You are designing the stem that passes the pan's load into a balance's weighing cell and gives way when someone presses too hard. Zero is the cell's top face, on the stem's axis; mm.

Two lined bushes guide it: bore 5 from z −53 to −48, and bore 6 from z 1 to 7. Between them the cell's bore is 9 wide. A spring, 7.6 outside and 6 inside, stands there on a step at z −35, below which the bore is 5.5. Fitted 21.5 long, it pushes the stem up with 12 N against the upper bush's end at z −11.5.

The pan support sits loose on top, from z 17 upward, and is lifted off for cleaning. Under overload the stem sinks 4, and the spring then gives 16.5 N, up to 60 off the axis. The base's floor lies at z −59.

Static charge must drain through the stem. Spilt ethanol may reach its top. 4,000 a year.

This stem must slide freely under an off-centre press and always return to the same height. I turn it from stainless steel 303, which cuts cleanly, conducts and does not rust. It is 77.5 mm long.

The shank is 5.97 mm and the tail 4.97 mm across, so each has 0.03 mm play in its bush. The tail is slimmer because the spring, 6 mm inside, has to pass over it without rubbing. A collar 8.4 mm across and 2 mm thick takes the spring's push and stops against the upper bush.

At 16.5 N on the pan's edge the moment is 16.5 × 60 = 990 N mm. The bushes' centres are 54.5 mm apart, so each carries 18 N. The tail is weakest just under the collar, which has then sunk to 33 mm above the lower bush's centre: 990 × 33 / 54.5 = 599 N mm, or 50 MPa.

The top is a cone 7 mm long, narrowing to 3.5 mm, which centres the loose support. The tail ends 1.5 mm above the base's floor when the stem has sunk.

CAD program (CadQuery, mm):

```python
"""Stem. It stands on z = 0, its tail's lower end, which is z -53.5 in the brief. The constants' heights count from the bench, where the cell's top face is at 66."""

import cadquery as cq

CONE_Z = 83
CONE_L = 7
CONE_TIP = 3.5
CELL_Z = (10, 66)
BORE_Z = 31
TAIL_D = 5
TAIL_Z = 12.5
SHANK_D = 6
BUSH_L = 11.5
STEM_COLLAR, FIT = (8.4, 2), 0.03
SPRING_L = CELL_Z[1] - BUSH_L - STEM_COLLAR[1] - BORE_Z


def stem_profile():
    tail, shank, collar = (TAIL_D - FIT) / 2, (SHANK_D - FIT) / 2, STEM_COLLAR[0] / 2
    under, over, cone = BORE_Z + SPRING_L - TAIL_Z, CELL_Z[1] - BUSH_L - TAIL_Z, CONE_Z - TAIL_Z
    return [(0, 0), (tail - 0.4, 0), (tail, 0.4), (tail, under), (collar, under), (collar, over), (shank, over), (shank, cone), (CONE_TIP / 2, cone + CONE_L), (0, cone + CONE_L)]


profile = stem_profile()

result = cq.Workplane("XZ").polyline(profile).close().revolve(360, (0, 0, 0), (0, 1, 0))
```
